On each side of a delivery vehicle, the end of the sheet bumper is screwed through the front wing into the frame, and this part keeps the two sheets apart at that screw. Measured from the wing's outer face, the bumper's inner face lies 8 mm further out; both sheets have 6.6 mm holes on one axis for an M6 screw that clamps with up to 5 kN. The place is wet and salty, and 400 are needed a year.

The sheets must not be drawn together when the screw is tightened, so the part is a plain sleeve exactly 8 mm long. The bore is 6.6 mm, like the holes in the sheets, and lets the M6 pass freely.

An outside diameter of 14 mm leaves a wall of 3.7 mm. With 0.5 mm chamfers on all edges, each end bears on a ring from 7.6 to 13 mm, or 87 mm². The full clamp of 5 kN then presses with 57 MPa, far below the yield of 6061-T6.

It is turned from aluminium bar and parted off: one set-up, no tool, and no red rust beside the painted sheets. Both ends are alike, so it can't be fitted the wrong way round.

CAD program (CadQuery, mm):

```python
"""Bumper spacer."""

import cadquery as cq

HALF = 585
SKIN = 1.5
BUMPER_HALF = 594.5
BUMPER_SPACER = [(3.3, 0), (7, 0), (7, BUMPER_HALF - SKIN - HALF), (3.3, BUMPER_HALF - SKIN - HALF)]

# A turned profile (radius, z) with a lead-in chamfer on each outside corner.
result = (
    cq.Workplane("XZ")
    .polyline(BUMPER_SPACER)
    .close()
    .revolve(360, (0, 0, 0), (0, 1, 0))
    .faces("|Z")
    .edges("%CIRCLE")
    .chamfer(0.5)
)
```
